Screw heads sit in 6 mm pockets round five necks of a rental robot's wrist and forearm, and each neck needs a cover that keeps out dirt and coffee and comes off by hand for service. A neck is 74 mm across and 8 mm long, with the heads 0.2 mm below its surface; it ends at a shoulder at least 75.5 mm across on one side, and on the other a 78 mm rim may turn past, 0.5 mm away. The room is 0 to 40 °C, and 2,500 covers are needed a year.

A plain endless rubber ring needs no fastener and can be rolled aside with the fingers. NBR stands up to oil and grease, and the number needed pays for a compression mould.

The bore is 72.4 mm, so on the 74 mm neck the ring is stretched by 2.2 %. That keeps it lying flat over the pockets, and it's still easy to pull on.

Its width equals the neck's 8 mm. Stretching narrows it by about 1 %, so it stays off the turning rim.

It's 3 mm thick and, once fitted, about 80 mm across. It therefore stands some 1 mm proud of the 78 mm rim and meets a knock first. Both outer edges are rounded to 0.8 mm.

CAD program (build123d, mm):

```python
"""Small band."""

import math
from types import SimpleNamespace
from build123d import *

UPPER_ARM = 450
FOREARM = 383
UPPER_ARM_RISE = 47.5  # degrees above level
FOREARM_FALL = 47.5  # degrees below level
FOOT_TURN = 28  # of the foot's sides against the arm's plane
SEAM = 0.5  # running gap between a housing's rim and the next link
SNUG = 0.02  # off a link's spigot (g6 in a port bored H7), so that its screws can draw the port's wall onto it
BAND_STRETCH = 0.021  # a rubber band's bore is this much under its neck
LEAD = 0.5  # lead-in chamfer
KEY_OUT = 2
BOARD = 1.6
LARGE = SimpleNamespace(
    name="Large", size=25, od=122, wall=4.5, top=156,
    port_z=72, port_end=77.5, port_od=118, blend=5, neck_od=116, neck=10, band_od=121,
    seam_z=114, seam_slant=21, cap_wall=2.5, cap_edge=5, bead=5, facet_x=41, facet_z=116,
    cap_screw_r=52, boss_od=10.5, cap_hole=6.6, cap_posts=(60, 34),
    spigot=100, port_id=92, screw=4, screws=16, port_screw=12, key_pin=8, collar_pin=20,
    gear_od=110, gear_face=10, gear_ring=19, gear_seat=41, brim=3, gear_pcd=102, gear_screw=30, gear_screws=12,
    spline_od=85, spline_pcd=77, teeth_d=63.5, flange_screw=16, flange_pocket=60, output_seal=5,
    web=6, hub_od=56, shaft_seal=(32, 4), nose_seal=(18, 24, 3), bearing=(25, 37, 7), bearing_name="6805",
    carrier=(54, 2.5), carrier_screw=(3, 8), carrier_screw_r=22.5, spring_strip=0.4, spring_free=3,
    stator_od=85, stator_id=63, stack=20, winding=5.5, rim=3, rotor_id=51,
    shaft_end=22, shaft_bore=15, flat=1, clip=(21, 1.2), tube=(8, 12, 14), tube_bearing=(12, 18, 4),
    plate_z=82, plate=7, plate_screw=(4, 16), plate_screw_r=50,
    brake=(76, 16), brake_screw=(3, 22), brake_screw_r=34,
    post=3, post_af=5.5, post_r=44.5, board_post=24, board_od=97, bushing=(8.5, 11),
    bridge=32, pedestal=(13, 28), bridge_wall=(40.5, 45), toe=(53.3, 4),
)
SMALL = SimpleNamespace(
    name="Small", size=14, od=78, wall=3.5, top=119,
    port_z=51, port_end=48.5, port_od=75.5, blend=1.2, neck_od=74, neck=8, band_od=78.5,
    seam_z=82, seam_slant=24, cap_wall=2, cap_edge=5, bead=4, facet_x=33, facet_z=96,
    cap_screw_r=30.5, boss_od=9.8, cap_hole=6.4, cap_posts=(50, 45),
    spigot=62, port_id=56, screw=3, screws=8, port_screw=8, key_pin=6, collar_pin=16,
    gear_od=70, gear_face=7, gear_ring=13, gear_seat=30, brim=2, gear_pcd=64, gear_screw=22, gear_screws=8,
    spline_od=50, spline_pcd=44, teeth_d=35.6, flange_screw=12, flange_pocket=34, output_seal=4,
    web=5, hub_od=36.5, shaft_seal=(23, 3), nose_seal=(13, 19, 3), bearing=(17, 26, 5), bearing_name="6803",
    carrier=(40, 2), carrier_screw=(2.5, 6), carrier_screw_r=16.3, spring_strip=0.3, spring_free=2.4,
    stator_od=50, stator_id=35, stack=10, winding=3.5, rim=2.5, rotor_id=26,
    shaft_end=15, shaft_bore=11, flat=0.6, clip=(14.3, 1), tube=(6, 8, 10), tube_bearing=(8, 12, 3.5),
    plate_z=56, plate=5, plate_screw=(2.5, 10), plate_screw_r=30.5,
    brake=(44, 14), brake_screw=(2, 18), brake_screw_r=19,
    post=2.5, post_af=5, post_r=27, board_post=22, board_od=66, bushing=(7, 9.5),
    bridge=16, pedestal=(12.5, 19.5), bridge_wall=(24.6, 27.4), toe=(33.3, 2),
)
for j in (LARGE, SMALL):  # heights that follow from the stack
    j.socket = j.neck + SEAM  # depth of a port's bore
    j.front_bearing = j.gear_seat + j.carrier[1]
    j.bearing_stop = j.front_bearing + j.bearing[2]
    j.hub_top = j.bearing_stop + 1.5
    j.stack_z = j.hub_top + 1.5
    j.plate_top = j.plate_z + j.plate
    j.rear_bearing = j.stack_z + j.stack + j.winding
    j.encoder_z = j.plate_top + j.board_post
    j.ring_top = j.encoder_z - 1.4  # 0.4 under the readers
    j.shaft_top = j.ring_top - 3
    j.cam_z = (j.gear_face + 1, j.gear_ring + 4)
    j.nose_seat = j.gear_face - 3 - LEAD - j.nose_seal[2]  # floor of the inner seal's pocket in the output flange
    j.flange_floor = j.nose_seat - 5
    j.brake_hub_z = j.plate_top + 0.5
    j.flange_seat = j.gear_face + 1.5 * j.screw - j.flange_screw
    j.plate_od = j.od - 2 * j.wall - 2
SNAP_RING = (0.7, 1.75, 1.2)  # its groove's depth on the diameter, its width and its thickness
SET_SCREW, SET_SCREW_WAY = 2.5, 150  # of the output's encoder ring; a key reaches it where the housing's rim is low
BOARD_GAP = 6  # between encoder board and drive board
PAD_GAP = 1.5
CAP_WASHER = 0.5
CAP_SCREW_ANGLES = (60, 300, 180)  # the last one lies in the facet
POST_ANGLES = (0, 120, 240)
CARRIER_ANGLES = (30, 150, 270)
BRAKE_ANGLES = (60, 180, 300)
PLATE_SCREW_ANGLES, BRIDGE_SCREW_ANGLES = (35, 160, 200, 260, 325), (82, 98)  # the last two also hold the heat bridge
TRUNK_WAY = 17
PLATE_T = 20
FOOT_H = 61.5
ELBOW_RISE = 79
ELBOW_END = 76
ELBOW_PLACES = 20  # round its small port, which bears the whole forearm: the key pin takes one, and screws the others


def polar(r, angle, z=0):
    return Vector(r * math.cos(math.radians(angle)), r * math.sin(math.radians(angle)), z)


def tan(angle):
    return math.tan(math.radians(angle))


def circle_of(n, first=0):
    return [first + 360 * k / n for k in range(n)]


def upright(r, angles, z):
    """Places round the axis, looking up."""
    return [Location(polar(r, a, z), (0, 0, a)) for a in angles]


def hanging(r, angles, z):
    """Places round the axis, looking down."""
    return [Location(polar(r, a, z), (180, 0, 0)) for a in angles]


def radial(r, angles, z):
    """Places round the axis, looking outward."""
    return [Plane(polar(r, a, z), x_dir=(0, 0, 1), z_dir=polar(1, a)).location for a in angles]


def half_section(*points):
    """A face through (radius, z) points, to be revolved about z."""
    with BuildSketch(Plane.XZ) as section:
        with BuildLine():
            Polyline(*points, close=True)
        make_face()
    return section.sketch


def ring_section(bore, outside, low, high, edge=0):
    """With edge, the two lower corners are chamfered."""
    r, out = bore / 2, outside / 2
    foot = [(r, low + edge), (r + edge, low), (out - edge, low), (out, low + edge)] if edge else [(r, low), (out, low)]
    return half_section(*foot, (out, high), (r, high))


OVER = Rot(180, 0, 0)


def port_angles(j):
    return tuple(circle_of(j.screws, 180 / j.screws))


ELBOW_ANGLES = tuple(circle_of(ELBOW_PLACES)[1:])


def side_port(j):
    return Plane((j.port_end, 0, j.port_z), x_dir=(0, 0, 1), z_dir=(1, 0, 0)).location


def seam_plane(j, lift=0):
    """The slanted face between housing and cap."""
    return Plane((0, 0, j.seam_z), x_dir=(1, 0, tan(j.seam_slant)), z_dir=(-tan(j.seam_slant), 0, 1)).offset(lift)


def gear_angles(j):
    return circle_of(j.gear_screws, 180 / j.gear_screws)


def cap_post_tops(j):
    return [j.plate_top + j.cap_posts[a == 180] for a in CAP_SCREW_ANGLES]


FOOT_PORT = Pos(0, 0, FOOT_H)
ELBOW_MOUTH = OVER
ELBOW_PORT = Plane((ELBOW_END, 0, ELBOW_RISE), x_dir=(0, 0, 1), z_dir=(1, 0, 0)).location


def shaft_seal_z(j):
    """The seal's back, clear of the snap ring."""
    return j.front_bearing - SNAP_RING[2] - 0.5


def bridge_screws(j):
    return upright(j.plate_screw_r, BRIDGE_SCREW_ANGLES, j.plate_top + j.toe[1])


OUTPUT_HUB = (15, 4.5)
LARGE.sockets = {"J1": (28, 1, 90), "J2": (-27, -1, 90), "J3": (0, 34, 0), "J4": (-26, -21, 90), "J5": (3, -34, 0)}
SMALL.sockets = {"J1": (15.5, 1.2, 90), "J2": (-20.5, 0.5, 90), "J3": (0, 24.5, 0), "J4": (-17.5, -14.5, 90), "J5": (2, -21, 0)}


def drive_z(j):
    return j.encoder_z + BOARD + BOARD_GAP


def way_r(j):
    """Radius at which leads pass the drive board."""
    return j.board_od / 2 - 2.5


def tie_posts(j):
    """Beside the bushing, and behind the trunk's notch."""
    return polar(j.bushing[1] / 2 + 3, 0), polar(way_r(j) - 6.2, TRUNK_WAY)


def output_ring_bore(j):
    return j.tube[0] + 2


def ring_screw_tip(j):
    """Where the output ring's set screw bears on the wire tube."""
    return radial((output_ring_bore(j) - SNUG) / 2, [90], j.ring_top + OUTPUT_HUB[1] / 2)[0]


X, Y, Z = Vector(1, 0, 0), Vector(0, 1, 0), Vector(0, 0, 1)
ALONG_ARM, ALONG_FOREARM = X.rotate(Axis.Y, -UPPER_ARM_RISE), X.rotate(Axis.Y, FOREARM_FALL)


def frame(origin, x, z):
    return Plane(origin, x_dir=x, z_dir=z).location


def point(place, *local):
    return (place * Pos(Vector(*local))).position


PLATE = Rot(0, 0, FOOT_TURN)
FOOT = PLATE * Pos(0, 0, PLATE_T)
J1 = frame(point(FOOT * FOOT_PORT, 0, 0, SEAM), Y, Z)
J2 = frame(point(J1 * side_port(LARGE), 0, 0, SEAM), ALONG_ARM, Y)
J3 = frame(J2.position + ALONG_ARM * UPPER_ARM, -ALONG_ARM, Y)
ELBOW = frame(J3.position - Y * SEAM, ALONG_FOREARM, -Y)
J4 = frame(point(ELBOW, FOREARM, 0, ELBOW_RISE - SMALL.port_z), -ALONG_FOREARM, -Y)
J5 = frame(J4.position + Y * (SEAM + SMALL.port_end) + X * SMALL.port_z, -Y, -X)
J6 = frame(J5.position + X * (SEAM + SMALL.port_end) - Z * SMALL.port_z, -X, Z)
TOOL = frame(J6.position - Z * SEAM, -X, Z)
LARGE.cases, SMALL.cases = (J1, J2, J3), (J4, J5, J6)
LARGE.ports = [FOOT * FOOT_PORT, *[case * side_port(LARGE) for case in LARGE.cases], ELBOW * ELBOW_MOUTH]
SMALL.ports = [ELBOW * ELBOW_PORT, *[case * side_port(SMALL) for case in SMALL.cases], TOOL]
LARGE.banded, SMALL.banded = LARGE.ports[:4], SMALL.ports
LARGE.screw_angles = [port_angles(LARGE) for _ in LARGE.ports]
SMALL.screw_angles = [ELBOW_ANGLES] + [port_angles(SMALL) for _ in SMALL.ports[1:]]
LARGE.outputs = [LARGE.ports[k] * Pos(0, 0, SEAM) for k in (0, 1, 4)]
SMALL.outputs = [SMALL.ports[k] * Pos(0, 0, SEAM) for k in (2, 3, 4)]


def key_pin(j, length):
    return radial(j.spigot / 2 + KEY_OUT - length, [0], -j.neck / 2)[0]


def module_places(j):
    """For each piece of a joint: whether case, rotor or output carries it, and its places there."""
    here, spun = [Location()], Rot(0, 0, SET_SCREW_WAY - 90)
    output_screw = [spun * ring_screw_tip(j) * Pos(0, 0, SET_SCREW)]
    wells = [Pos(polar(j.cap_screw_r, a, z + j.cap_wall)) for a, z in zip(CAP_SCREW_ANGLES, cap_post_tops(j))]
    races = [Pos(0, 0, z) for z in (j.front_bearing, j.rear_bearing)]
    tube_race = [Pos(0, 0, j.shaft_top - j.tube_bearing[2])]
    return {
        "housing": ("case", here), "cap": ("case", here), "gasket": ("case", [seam_plane(j).location]),
        "cap washer": ("case", wells), "cap screw": ("case", [well * Pos(0, 0, CAP_WASHER) for well in wells]),
        "long cap post": ("case", upright(j.cap_screw_r, CAP_SCREW_ANGLES[:2], j.plate_top)),
        "short cap post": ("case", upright(j.cap_screw_r, CAP_SCREW_ANGLES[2:], j.plate_top)),
        "output seal": ("case", [Pos(0, 0, LEAD)]), "shaft seal": ("case", [Pos(0, 0, shaft_seal_z(j)) * OVER]),
        "seal carrier": ("case", here), "carrier screw": ("case", hanging(j.carrier_screw_r, CARRIER_ANGLES, j.gear_seat)),
        "crossed roller outer ring": ("case", here), "flexspline": ("case", here), "gear screw": ("case", hanging(j.gear_pcd / 2, gear_angles(j), j.gear_ring)),
        "stator": ("case", here), "windings": ("case", here), "shaft bearing outer ring": ("case", races),
        "wave spring": ("case", [Pos(0, 0, j.rear_bearing + j.bearing[2])]),
        "brake plate": ("case", here), "plate screw": ("case", upright(j.plate_screw_r, PLATE_SCREW_ANGLES, j.plate_top)),
        "brake magnet": ("case", here), "brake armature": ("case", here), "brake screw": ("case", upright(j.brake_screw_r, BRAKE_ANGLES, j.plate_top + j.brake[1])),
        "board post": ("case", upright(j.post_r, POST_ANGLES, j.plate_top)), "encoder board": ("case", [Pos(0, 0, j.encoder_z)]),
        "board spacer": ("case", upright(j.post_r, POST_ANGLES, j.encoder_z + BOARD)), "drive board": ("case", [Pos(0, 0, drive_z(j))]),
        "board screw": ("case", upright(j.post_r, POST_ANGLES, drive_z(j) + BOARD)), "tie post": ("case", [Pos(p + Z * (drive_z(j) + BOARD)) for p in tie_posts(j)]),
        "heat bridge": ("case", here), "bridge screw": ("case", bridge_screws(j)), "thermal pad": ("case", [Pos(0, j.pedestal[0], drive_z(j) - PAD_GAP)]),
        "bushing": ("case", [Pos(0, 0, drive_z(j) + BOARD)]),
        "motor shaft": ("rotor", [spun]), "rotor": ("rotor", here), "shaft bearing inner ring": ("rotor", races), "wave generator": ("rotor", [spun]),
        "circlip": ("rotor", [spun * Pos(0, 0, j.cam_z[0] - j.clip[1] - 0.05)]), "snap ring": ("rotor", [Pos(0, 0, j.front_bearing - SNAP_RING[2])]),
        "brake hub": ("rotor", [spun]), "brake disc": ("rotor", [spun]), "motor encoder ring": ("rotor", [spun]),
        "tube bearing outer ring": ("rotor", tube_race),
        "ring gear": ("output", here), "crossed roller inner ring": ("output", here), "output flange": ("output", here),
        "flange screw": ("output", hanging(j.spline_pcd / 2, circle_of(j.screws), j.flange_seat)), "wire tube": ("output", here),
        "key pin": ("output", [Pos(0, 0, -SEAM) * key_pin(j, j.key_pin)]),
        "inner seal": ("output", [Pos(0, 0, j.nose_seat)]), "tube bearing inner ring": ("output", tube_race),
        "output encoder ring": ("output", [spun]), "output ring screw": ("output", output_screw),
    }


LARGE.places, SMALL.places = module_places(LARGE), module_places(SMALL)
LINKS = ("base", "shoulder", "upper arm", "forearm", "wrist 1", "wrist 2", "tool")
LARGE.rating, SMALL.rating = dict(rated=87, peak=204, speed=150), dict(rated=10, peak=36, speed=180)
LARGE.port_links, SMALL.port_links = [LINKS[n] for n in (0, 1, 2, 2, 3)], [LINKS[n] for n in (3, 3, 4, 5, 6)]
LARGE.motor, SMALL.motor = "2 N m, 5.5 N m peak, 48 V, 12 A, 2500 rpm", "0.32 N m, 0.9 N m peak, 48 V, 2.8 A, 3000 rpm"
LARGE.brake_rating, SMALL.brake_rating = "2.6 N m, 24 V 10 W", "0.35 N m, 24 V 6 W"
LARGE.phase_wire, SMALL.phase_wire = ("AWG16", 12), ("AWG22", 2.8)
LARGE.brake_amps, SMALL.brake_amps = 0.42, 0.25
LARGE.free = {"post J1": 42, "post J2": 46, "notch J1": 46, "notch J2": 98, "J3": 122, "J4": 83, "J5": 32}  # free lengths
SMALL.free = {"post J2": 34, "notch J1": 32, "J3": 95, "J4": 65, "J5": 31}
LARGE.headroom, SMALL.headroom = 28, 21.5  # the leads arch this high over the drive board
j = SMALL

with BuildPart() as strap:
    revolve(ring_section(round((1 - BAND_STRETCH) * j.neck_od, 1), j.band_od, -j.neck, 0), Axis.Z)
    fillet(strap.edges().filter_by(GeomType.CIRCLE).group_by(SortBy.RADIUS)[-1], 0.8)

result = strap.part
```
